- Carries the motor in the middle of a drone's right guard ring.
- Datum: the hub's centre; x toward the fuselage, angles seen from above, in mm.
- On top sits a motor with a 42 diameter foot and four M3 threads on a 25 circle, at 45° to x.
- The motor's screws come from below, through metal sleeves of 5.5 diameter that enter the hub by 1.5.
- Three tubes of 6 diameter run out to the ring at -82°, 180° and 102°. The first rises 3°. They are laid in from above once the hub is in place, and their axes pass through the centre.
- Three motor leads, 3 thick each, go down together in a bush of 8.8 diameter at x = 12.
- Thrust up to 38 N upward, torque up to 0.72 N m, steady vibration, rotor wash.
- 12 are needed each year.

Everything meets within 42 mm: the motor, its screws, three tubes and the leads. The faces must be flat and the screws must stay tight under vibration, so I mill the hub from 6061-T6 and anodise it. It is a disc of the motor foot's diameter, 12 mm thick.

The tubes lie in 6.1 mm grooves that are open at the top. This lets them be laid in from above. Thrust also pulls the hub up, which presses the floor of each groove against its tube; about 3 mm of metal is left under the tubes. They are bonded in over some 10 mm.

The uneven tube angles avoid the screw holes. The tightest place, between the 102° groove and the nearest 3.4 mm hole, keeps 2 mm. Recesses of 5.6 mm take the sleeves. The lead hole is 9 mm, and a 12 mm bore in the middle leaves a 1.5 mm web beside it. Both outer rims are broken by 0.4 mm.

CAD program (CadQuery, mm):

```python
"""Hub right."""

import cadquery as cq

STRUT_SEAT = 6.1
STRUTS = [(82, 3), (180, 0), (-102, 0)]  # bearing and rise, degrees
HUB_D, HUB_H, HUB_BORE, HUB_CHAMFER, LEAD_HOLE, LEAD_X = 42, 12, 12, 0.4, 9, 12
SLEEVE_D = 5.5
SLEEVE_SEAT = 1.5
MOTOR_PCD = 25


def struts_of(hand):
    return [(hand * bearing, rise) for bearing, rise in STRUTS]


def strut_grooves(hand, width):
    groove = (
        cq.Workplane("YZ")
        .center(0, HUB_H / 2)
        .slot2D(HUB_H + width, width, 90)
        .extrude(HUB_D)
    )
    return [
        groove.rotate((0, 0, 0), (0, 1, 0), -rise).rotate((0, 0, 0), (0, 0, 1), bearing)
        for bearing, rise in struts_of(hand)
    ]


hand = -1

plate = (
    cq.Workplane("XY")
    .cylinder(HUB_H, HUB_D / 2)
    .edges("%CIRCLE")
    .chamfer(HUB_CHAMFER)
    .faces(">Z")
    .workplane(origin=(0, 0, 0))
    .hole(HUB_BORE)
    .pushPoints([(LEAD_X, 0)])
    .hole(LEAD_HOLE)
    .faces("<Z")
    .workplane(origin=(0, 0, 0))
    .polarArray(MOTOR_PCD / 2, 45, 360, 4)
    .cboreHole(3.4, SLEEVE_D + 0.1, SLEEVE_SEAT)
)

for groove in strut_grooves(hand, STRUT_SEAT):
    plate = plate.cut(groove)

result = plate
```
